A crane's boom pivots on a fixed pin of 39.8 mm, and this part is the boom's bearing housing. It joins two side plates, 10 mm thick with inner faces 156 mm apart, which have 60 mm holes on the pin's axis. The column's bosses stand 178 mm apart, on either side of it. The boom's keel passes 32 mm above the axis. Two lined bushes, 40 × 44 × 40 mm, run on the pin. The luffing cylinder presses the boom onto the pin with about 90 kN at rated load, while the boom swings slowly through 75°. The crane works outdoors. 200 are needed a year.

Separate bosses in the two plates could end up out of line after welding. One tube right through keeps both bushes on a common bore and ties the plates together.

It is 176 mm long, flush with the plates' outer faces, which leaves 1 mm to the column on each side. The outside is 59.8 mm: it slides into the plates and passes 2 mm under the keel. With a 44 mm bore the wall is 7.9 mm. The bushes sit near the ends, close to the plates that bring the load, and see 90,000 / (2 × 40 × 40) = 28 MPa.

I use S355 for the welds, turned from hollow bar with stock in the bore, which is reamed in line afterwards.

The model, in build123d:

```python
"""Heel tube."""

import math
from build123d import *

PIN_PLAY = 0.2
HALF = (78, 69, 60, 51)
PLATE_T = 10
FOOT_TUBE_D = 60
BOOM_OUT = HALF[0] + PLATE_T


def rim(corners):
    """A closed wire through corners (x, y); a third number rounds the corner, or chamfers it if it is negative."""
    spots, stations = [Vector(*c[:2]) for c in corners], []
    for k, corner in enumerate(corners):
        here, size = spots[k], corner[2] if len(corner) > 2 else 0
        back, on = (spots[k - 1] - here).normalized(), (spots[(k + 1) % len(spots)] - here).normalized()
        half = math.radians(back.get_angle(on)) / 2
        leg = size / math.tan(half) if size > 0 else -size
        crown = here + (back + on).normalized() * (size / math.sin(half) - size) if size > 0 else None
        stations.append((here + back * leg, crown, here + on * leg))
    edges = []
    for (start, crown, end), following in zip(stations, stations[1:] + stations[:1]):
        if crown is not None:
            edges.append(Edge.make_three_point_arc(start, crown, end))
        elif (end - start).length > 1e-6:
            edges.append(Edge.make_line(start, end))
        if (following[0] - end).length > 1e-6:
            edges.append(Edge.make_line(end, following[0]))
    return Wire(edges)


def outline(*corners, mode=Mode.ADD):
    area = sum(a[0] * b[1] - a[1] * b[0] for a, b in zip(corners, corners[1:] + corners[:1]))
    add(Face(rim(corners if area > 0 else corners[::-1])), mode=mode)


inside = 44
outside = FOOT_TUBE_D - PIN_PLAY
length = 2 * BOOM_OUT
bevel = 0.5

with BuildPart() as tube:
    with BuildSketch(Plane.XZ):
        outline((inside / 2, -length / 2, -0.5), (outside / 2, -length / 2, -bevel), (outside / 2, length / 2, -bevel), (inside / 2, length / 2, -0.5))
    revolve(axis=Axis.Z)

result = tube.part
```
